At the top of a cylinder's hollow rod, the head must be free to turn while it carries the full thrust. Your part links the rod to the head's bearing. Datum is the rod's end face, heights upward.

The rod is 80 outside. Its socket has a centring bore of 66, 11 deep, then a thread M64 × 2; it is 45 deep in all. The bearing is a two-way thrust bearing with a bore of 50, 34 wide. Its inner ring sits from 9 to 43 and is held by a locknut M50 × 1.5, 14 high. The head's opening round the rod is 82, up to 8.7. A wall lies at 59.

The leg pushes with 32 kN and pulls with 19; the drive can reach 58. The rod is smooth and chromed, so no wrench may grip it, and the thread at its far end must be tightened too. 72 a year.

Everything is on one axis, so this is a turned part. I choose 42CrMo4 because the journal carries both the thrust shoulder and a fine locknut thread.

Downward it has a pilot of 65.96, 10 long, which centres it in the rod, and then the M64 × 2 thread. A flange of 80, 8 thick, seats on the rod's end and passes through the head's 82 opening with 1 mm all round.

Above it a shoulder of 64 carries the inner ring. Between 64 and 50 there are about 1,250 mm², so the drive's 58 kN presses with 46 MPa. The journal's narrowest place is a relief of 47.6 under the nut. There the 19 kN pull adds at most 11 MPa to the stress from the nut's own clamping; even a clamp of 40 kN would bring the sum to only 33 MPa.

The top ends at 58, 1 mm short of the wall. Two blind holes of 8 in that face take a pin spanner, which tightens both the rod's threads without touching the chrome.

CAD program (CadQuery, mm):

```python
"""Rod end."""

import math
import cadquery as cq


def sin(a): return math.sin(math.radians(a))


def cos(a): return math.cos(math.radians(a))


def ring(radius, angles): return [(radius * cos(a), radius * sin(a)) for a in angles]


PILOT_PLAY = 0.04
DRILL_POINT = 0.3
RELIEF_W = 4
RELIEF_DEPTH = 1.5
LEG_L = 1678
FORK_H = 111
ROD_D, ROD_PLAY = 80, 0.09  # as ground; chromed it measures 79.95
PLUG_THREAD_D = 64
PLUG_L = 40
PLUG_PILOT_D = 66
PLUG_PILOT_L = 10
DRIVER_D = 8
DRIVER_DEPTH = 12
HEAD_H = 63
HEAD_RING_T = 8
HEAD_Z = LEG_L - FORK_H - HEAD_RING_T - HEAD_H
SWIVEL_BEARING, SWIVEL_NUT = (50, 90, 34), (50, 70, 14)  # a sealed two-way thrust bearing ZKLN 5090
HEAD_SEAT = 31
SHOULDER_D = 64
ROD_END_T = 8
ROD_TOP_Z = HEAD_Z + HEAD_SEAT - ROD_END_T - 1


def half_section(*corners):
    """The section of a round piece, as (radius, z) or (radius, z, chamfer)."""
    points = []
    for i, (r, z, *edge) in enumerate(corners):
        if not edge:
            points.append((r, z))
            continue
        for near in (corners[i - 1], corners[(i + 1) % len(corners)]):
            t = edge[0] / math.hypot(near[0] - r, near[1] - z)
            points.append((r + t * (near[0] - r), z + t * (near[1] - z)))
    return cq.Workplane("XZ").polyline(points).close()


def pin_holes(body, points, d, z, depth):
    """Blind holes that end in the drill's point."""
    drill = half_section(
        (0, z), (d / 2, z), (d / 2, z - depth), (0, z - depth - DRILL_POINT * d)
    ).revolve(360, (0, 0), (0, 1))
    for x, y in points:
        body = body.cut(drill.translate((x, y, 0)))
    return body


def rod_plug(shoulder, outward):
    """The corners of what screws into the rod, from its shoulder."""
    pilot, thread = (PLUG_PILOT_D - PILOT_PLAY) / 2, PLUG_THREAD_D / 2
    corners = [(pilot, 0), (pilot, PLUG_PILOT_L, 0.5), (thread - RELIEF_DEPTH, PLUG_PILOT_L), (thread - RELIEF_DEPTH, PLUG_PILOT_L + RELIEF_W),
               (thread, PLUG_PILOT_L + RELIEF_W), (thread, PLUG_L, 1.5)]
    return [(r, shoulder + outward * z, *edge) for r, z, *edge in corners]


SWIVEL_Z = HEAD_Z + HEAD_SEAT
SWIVEL_NUT_Z = SWIVEL_Z + SWIVEL_BEARING[2]
ROD_END_H, DRIVER_HOLES = SWIVEL_NUT_Z + SWIVEL_NUT[2] + 1 - ROD_TOP_Z, ring(14, (0, 180))  # a pin spanner here tightens both the rod's threads


def rod_end_section():
    seat_z, journal = SWIVEL_Z - ROD_TOP_Z, SWIVEL_BEARING[0] / 2
    top, flange = SWIVEL_NUT_Z - ROD_TOP_Z, (ROD_D - ROD_PLAY) / 2
    return half_section((0, -PLUG_L), *rod_plug(0, -1)[::-1], (flange, 0, 0.5), (flange, ROD_END_T, 0.5), (SHOULDER_D / 2, ROD_END_T), (SHOULDER_D / 2, seat_z), (journal, seat_z),
                        (journal, top - 3), (journal - 1.2, top - 3), (journal - 1.2, top), (journal, top), (journal, ROD_END_H, 1), (0, ROD_END_H))


part = rod_end_section().revolve(360, (0, 0), (0, 1))
result = pin_holes(part, DRIVER_HOLES, DRIVER_D, ROD_END_H, DRIVER_DEPTH)
```
